This part carries a belt pulley between a small gearbox and a cast bulkhead, and passes on up to 30 N m at 1,500 rpm. Counting back from the bulkhead's face, a 17 × 35 × 10 mm ball bearing is sunk flush into the bulkhead; the pulley has a 30 mm bore with an 8 mm keyway and reaches from 47 to 72 mm, with its belt centred at 58 mm and pulling about 0.85 kN at peak; the gearbox's output is a 17 mm keyed socket from 76 to 101.9 mm. The pulley is slipped on from the bulkhead's end. The room is dry and closed, and the yearly need is 200.

Pulley and bearing go on from one end, so the diameters step down from a single collar toward the bulkhead.

- The collar, 36 mm across and 3 mm long, stops the pulley at 72 mm and leaves 1 mm to the gearbox.
- The 30 mm seat has a keyway 8 mm wide and a circlip groove at 47 mm, which holds the pulley against the collar.
- A 22 mm shoulder, 2 mm long, bears on the bearing's inner ring only. The 17 mm journal behind it is 0.012 mm over size for a light press.
- The gearbox end is 17 mm across and 25 mm long, with a 5 mm keyway.

This end is the weakest. Taken as 14 mm across under the keyway, it sees 56 MPa of shear at 30 N m, and its key presses with about 120 MPa. C45 carries both without heat treatment. The shaft is turned in two chuckings and the keyways are milled.

CAD program (OpenSCAD, mm):

```openscad
// A5 layshaft, along Z. The bulkhead's face is z = -60, and the gearbox lies toward -z.

$fn = 96;
eps = 0.01;

TIGHT = 0.012;  // interference of a pressed seat, k5 or M6
EDGE = 0.5;  // chamfer at both ends

PLANETARY_NECK = 49;
PULLEY_FACE = 22;
PULLEY_HUB = 14;
BELT_X = -118;
FOREARM_REAR = -185;
BULKHEAD = -60;
BEARING_WIDTH = 10;  // 6003

SHAFT_D = 17;
SHOULDER_D = 22;
LAYSHAFT_D = 30;
COLLAR_D = 36;

// length, width, depth
REAR_KEY = [20, 5, 3];
KEY = [20, 8, 3.1];

CIRCLIP_GROOVE = 28.6;
CIRCLIP_SLOT = 1.6;

PLANETARY_X = FOREARM_REAR + PLANETARY_NECK;
START = PLANETARY_X - 24;
END = BULKHEAD + BEARING_WIDTH;


// A closed keyway on the +x side of a shaft along Z.
module keyway(d, z, key) {
    length = key[0];
    width = key[1];
    depth = key[2];
    translate([d / 2 - depth, 0, z])
        rotate([0, 90, 0])
            linear_extrude(depth + 1)
                hull()
                    for (side = [-1, 1])
                        translate([side * (length - width) / 2, 0])
                            circle(d = width);
}


module circlip_groove(d, z) {
    translate([0, 0, z])
        difference() {
            cylinder(d = d + 2, h = CIRCLIP_SLOT);
            translate([0, 0, -eps])
                cylinder(d = CIRCLIP_GROOVE, h = CIRCLIP_SLOT + 2 * eps);
        }
}


// Collar, the pulley's seat, and the journal in the bulkhead.
module turned() {
    shaft_r = SHAFT_D / 2;
    journal_r = (SHAFT_D + TIGHT) / 2;
    rotate_extrude()
        polygon([
            [0, START],
            [shaft_r - EDGE, START],
            [shaft_r, START + EDGE],
            [shaft_r, PLANETARY_X + 1],
            [COLLAR_D / 2, PLANETARY_X + 1],
            [COLLAR_D / 2, BELT_X - PULLEY_HUB],
            [LAYSHAFT_D / 2, BELT_X - PULLEY_HUB],
            [LAYSHAFT_D / 2, BULKHEAD - 2],
            [SHOULDER_D / 2, BULKHEAD - 2],
            [SHOULDER_D / 2, BULKHEAD],
            [journal_r, BULKHEAD],
            [journal_r, END - EDGE],
            [journal_r - EDGE, END],
            [0, END],
        ]);
}


difference() {
    turned();
    keyway(SHAFT_D, PLANETARY_X - 11, REAR_KEY);
    keyway(LAYSHAFT_D, BELT_X - 1.5, KEY);
    circlip_groove(LAYSHAFT_D, BELT_X + PULLEY_FACE / 2);
}
```
